- Carries two soft fingers under a gripper's driver box and distributes 7 kV to them.
- Datum: centre of the column's lower end, z up.
- Box floor at z = 51: M5 screws at (±40.7, ±12.5), 3 mm dowels at (±29, 0), 3 mm deep.
- Finger seats: flat, 30 mm wide, at x = ±21.5. M5 screws at z = 5 and 15 need nuts (8 mm across flats, 4.7 thick) that stay in when a finger comes off. Each finger has a 3 mm soft root and a mount behind it, both with holes for 3 mm locating pegs at y = ±10, z = 10.
- Six 4 mm sockets: M6 body reaching 16 mm in, nut 10 mm across flats. One red and one black per finger, one of each for supply.
- A screwed cover closes the lower end.
- All screws and their nuts are nylon: the bare red plugs, at 7 kV, end 2 mm from the heads of the M5 screws under the box.
- Load: 0.69 N sideways at each fingertip, 87 mm below the datum.
- Dry laboratory; 10 a year.

Six sockets reaching 16 mm inward decide the plan. Two black ones face each other at z = 14, and a plain 30 mm deep column would make their tails collide. A block 23 × 47 mm, turned 29° through the 43 × 30 mm column, leaves 15 mm between them.

It is printed in PETG on its 5 mm flange, with 2.5 mm walls. The fingertip force is only 0.06 N·m at the datum, so the nuts' pockets shape the inside more than strength does. Each socket nut slides into a rib from the nearer end. The upper finger nut drops on a seat, and the lower one enters from below, where the cover holds it.

Pegs 4.5 mm long pass the 3 mm soft root and enter the mount by 1.5 mm, so each finger sits square before its screws tighten. Two small ears take the cover's M2 screws and keep their nuts from turning.

The part in CadQuery (millimetres):

```python
"""Column. Hollow column with a slanted socket bay in front and behind, under its flange."""

import math
import cadquery as cq

FLANGE_Z = 204
DISC_T = 6
LEG_H = 18
LID_T = 5
BOX_H = 28
COLUMN_H = 51
LID_Z = FLANGE_Z - DISC_T - LEG_H - LID_T
BOX_Z = LID_Z - BOX_H
COLUMN_Z = BOX_Z - COLUMN_H
WALL = 2.5
PLAY = 0.2
LEAD_IN = 0.5
CLEAR = {2: 2.4, 3: 3.4, 5: 5.5}
NUT = {2: (4, 1.6), 3: (5.5, 2.4), 5: (8, 4.7), 6: (10, 3.2)}
BOX_W = 73
LUG_R, LUG_T = 4.5, 5
LUG_OUT = BOX_W / 2 + NUT[5][0] / 2 + PLAY
NUT_PLAY = 0.1
FOOT_Y = 12.5
DOWEL_D, DOWEL_L, DOWEL_X = 3, 6, 29  # captive between two blind holes
COLUMN_W, FINGER_W = 43, 30
BAY_ANGLE = 29  # the socket bays are a slanted block on the column's diagonal
BAY_COS, BAY_SIN = math.cos(math.radians(BAY_ANGLE)), math.sin(math.radians(BAY_ANGLE))
BAY_W = COLUMN_W * BAY_COS - FINGER_W * BAY_SIN
BAY_L = COLUMN_W * BAY_SIN + FINGER_W * BAY_COS
FEED_Z, RETURN_Z = 139.5, 110
REAR_FEED_Z = 123.5
SIDE_SOCKET_Y, SIDE_SOCKET_Z = 6, 135
EAR_AT, EAR_REACH, EAR_T = (-7.5, -17.5), (3.3, 2.5), 4.2
EAR_CHEEK = 1  # two cheeks take opposite flats of each nut
TRAP_WALL = 1.6  # cheeks and back lip of the pockets that hold the nuts inside
PILOT_PEG_D, PILOT_PEG_H, PILOT_PEG_Y, PILOT_PEG_Z = 3, 1.5, 10, 14  # two pegs pass the backbone and set each mount square to 0.6 degrees
SOCKET_D = 6
SOCKET_L = 13
SOCKET_HOLE = SOCKET_D + 0.3
MOUNT_Z = 92
MOUNT_H = 24
FINGER_SCREW_Z = (9, 19)
BACKBONE_T = 3


def toward(turn, out, side, z):
    """A seat on the column's wall, x pointing up and z pointing out."""
    c, s = math.cos(math.radians(turn)), math.sin(math.radians(turn))
    return cq.Plane(
        origin=(out * c - side * s, out * s + side * c, z - COLUMN_Z),
        xDir=(0, 0, 1),
        normal=(c, s, 0),
    )


def column_block(inset=0):
    bay = (
        cq.Workplane("XY")
        .rect(BAY_W - 2 * inset, BAY_L - 2 * inset)
        .extrude(COLUMN_H)
        .rotate((0, 0, 0), (0, 0, 1), BAY_ANGLE)
    )
    return (
        cq.Workplane("XY")
        .rect(COLUMN_W - 2 * inset, FINGER_W - 2 * inset)
        .extrude(COLUMN_H)
        .union(bay)
    )


def nut_slot(wall, z, d, length, depth):
    """A nut's hexagon, corners along x, and the way by which it slides in from x = length."""
    flats = NUT[d][0] + 2 * PLAY
    return (
        cq.Workplane(wall)
        .center(z, 0)
        .polygon(6, flats / math.cos(math.radians(30)))
        .extrude(-depth)
        .center(length / 2, 0)
        .rect(abs(length), flats)
        .extrude(-depth)
    )


def column_sockets(inset=0):
    """Each socket's seat on the column's wall, z pointing out."""
    front, rear = BAY_ANGLE - 90, BAY_ANGLE + 90
    bay_out, side_out = BAY_L / 2 - inset, COLUMN_W / 2 - inset
    return {
        "feed": toward(front, bay_out, 0, FEED_Z),
        "right red": toward(0, side_out, SIDE_SOCKET_Y, SIDE_SOCKET_Z),
        "left red": toward(180, side_out, SIDE_SOCKET_Y, SIDE_SOCKET_Z),
        "rear feed": toward(rear, bay_out, 0, REAR_FEED_Z),
        "right black": toward(front, bay_out, 0, RETURN_Z),
        "left black": toward(rear, bay_out, 0, RETURN_Z),
    }


NUT_WAYS = {name: -1 if seat.origin.z < REAR_FEED_Z - COLUMN_Z else 1 for name, seat in column_sockets().items()}  # each nut slides in from the nearer end

flange = (
    cq.Workplane("XY", origin=(0, 0, COLUMN_H - LUG_T))
    .rect(BOX_W, 2 * (FOOT_Y + LUG_R))
    .extrude(LUG_T)
    .pushPoints([(0, -FOOT_Y), (0, FOOT_Y)])
    .slot2D(2 * (LUG_OUT + LUG_R), 2 * LUG_R)
    .extrude(LUG_T)
)
flange = flange.cut(
    cq.Workplane("XY", origin=(0, 0, COLUMN_H - LUG_T))
    .rarray(2 * LUG_OUT, 2 * FOOT_Y, 2, 2)
    .circle(CLEAR[5] / 2)
    .extrude(LUG_T)
)
cavity = column_block(WALL)
column = column_block().union(flange).cut(cavity)

ear = (
    cq.Workplane("XY")
    .moveTo(EAR_AT[0] - EAR_REACH[0], EAR_AT[1] - EAR_REACH[1])
    .rect(EAR_REACH[0] - EAR_AT[0], 3 * EAR_REACH[1], centered=False)
    .extrude(EAR_T + EAR_CHEEK)
    .cut(cavity)
    .cut(cq.Workplane("XY").moveTo(*EAR_AT).circle(CLEAR[2] / 2).extrude(EAR_T))
    .cut(
        cq.Workplane("XY", origin=(*EAR_AT, EAR_T))
        .rect(NUT[2][0] + 1.5 * NUT_PLAY, 2 * EAR_REACH[1])
        .extrude(EAR_CHEEK)
    )
)
column = column.union(ear).union(ear.rotate((0, 0, 0), (0, 0, 1), 180))

# Pockets for the sockets' nuts, in ribs that hang from the flange; a socket is screwed in by its collar,
# with thread locker, before its wires are soldered on
walls = column_sockets(WALL)
for name, wall in walls.items():
    reach = NUT[6][0] * (0.8 if NUT_WAYS[name] > 0 else 0.4)
    column = column.union(
        cq.Workplane(wall)
        .center(-reach, 0)
        .rect(COLUMN_H - wall.origin.z + reach, NUT[6][0] + 2 * (PLAY + TRAP_WALL), centered=(False, True))
        .extrude(-NUT[6][1] - 2 * PLAY - TRAP_WALL)
    )
for name, wall in walls.items():
    length = COLUMN_H - wall.origin.z if NUT_WAYS[name] > 0 else -NUT[6][0]
    column = column.cut(nut_slot(wall, 0, 6, length, NUT[6][1] + 2 * PLAY))
    column = column.cut(
        cq.Workplane(wall)
        .center(length / 2, 0)
        .slot2D(abs(length) + CLEAR[5] + 1.5, CLEAR[5] + 1.5)
        .extrude(-SOCKET_L / 2)
    )

# Pockets for the fingers' nuts: the upper one drops on a seat, and the cap holds the lower one up
depth, (lower, upper), sole = NUT[5][1] + 2 * PLAY + TRAP_WALL, FINGER_SCREW_Z, COLUMN_Z - MOUNT_Z
top = upper + NUT[5][0] / 2
for turn in (0, 180):
    face = toward(turn, COLUMN_W / 2, 0, MOUNT_Z)
    wall = toward(turn, COLUMN_W / 2 - WALL, 0, MOUNT_Z)
    column = column.union(
        cq.Workplane(cq.Plane(wall.origin, wall.xDir, wall.yDir))
        .polyline([(sole, 0), (top + depth, 0), (top, depth), (sole, depth)])
        .close()
        .extrude(NUT[5][0] / 2 + PLAY + TRAP_WALL, both=True)
    )
    for z, length in ((lower, -MOUNT_H), (upper, 2 * depth)):
        column = column.cut(nut_slot(wall, z, 5, length, depth - TRAP_WALL))
    column = column.cut(
        cq.Workplane(face)
        .pushPoints([(lower, 0), (upper, 0)])
        .circle(CLEAR[5] / 2)
        .extrude(-WALL - depth)
    )
    column = column.union(
        cq.Workplane(face)
        .pushPoints([(PILOT_PEG_Z, side * PILOT_PEG_Y) for side in (1, -1)])
        .circle(PILOT_PEG_D / 2)
        .extrude(BACKBONE_T + PILOT_PEG_H)
    )
column = (
    column.edges("%CIRCLE")
    .filter(lambda edge: math.isclose(abs(edge.Center().x), COLUMN_W / 2 + BACKBONE_T + PILOT_PEG_H, abs_tol=1e-4))
    .chamfer(LEAD_IN)
)

for seat in column_sockets().values():
    column = column.cut(cq.Workplane(seat).circle(SOCKET_HOLE / 2).extrude(-WALL))
column = column.cut(
    cq.Workplane("XY", origin=(0, 0, COLUMN_H))
    .pushPoints([(-DOWEL_X, 0), (DOWEL_X, 0)])
    .circle((DOWEL_D + PLAY) / 2)
    .extrude(-DOWEL_L / 2)
)

result = column
```
